Five levers swing on one standing shaft, 24.94 mm in diameter and hard-chromed, and a pair of these pieces keeps each lever in its place along it. Each one faces a bronze bush flange 39 mm across, with 0.3 mm of end play, and must hold against 210 N when a wheel is dragged sideways; between neighbouring levers 71 mm of shaft is free for two of them. They have to be movable along the shaft at assembly, and 120 are needed a year.

Grooves and circlips would fix the levers' places for good and notch a hard shaft. A collar with a set screw can be slid to the right end play and locked there.

The bore is 25 mm, which slides on the 24.94 mm shaft. The outside is 41.3 mm, stock bar size, so the collar covers the whole 39 mm flange. Its wall is 8.1 mm, which holds an M6 x 8 set screw without letting it stand out.

Tightened with 4 N m, the screw presses with about 4 / (0.2 x 0.006) = 3.3 kN. At a friction of 0.15 under its tip and opposite, that holds about 1,000 N against the 210 N.

At 12 mm long, two collars take 24 of the 71 mm. Free-cutting steel suits a piece that is turned, drilled and tapped, and the edges have 0.5 mm chamfers.

The part in FreeCAD (millimetres):

```python
"""Set collar."""

import FreeCAD as App
import Part
from FreeCAD import Vector

SHAFT_D = 25
COLLAR_D = 41.275
COLLAR_L = 12
X = Vector(1, 0, 0)


def end_rims(part):
    return [e for e in part.Edges if isinstance(e.Curve, Part.Circle)]


def ring(outside, bore, length, edge):
    piece = Part.makeCylinder(outside / 2, length)
    piece = piece.cut(Part.makeCylinder(bore / 2, length))
    return piece.makeChamfer(edge, end_rims(piece))


collar = ring(COLLAR_D, SHAFT_D, COLLAR_L, 0.5)
collar = collar.cut(Part.makeCylinder(6 / 2, COLLAR_D, Vector(0, 0, COLLAR_L / 2), X))

result = collar
Part.show(result)
```
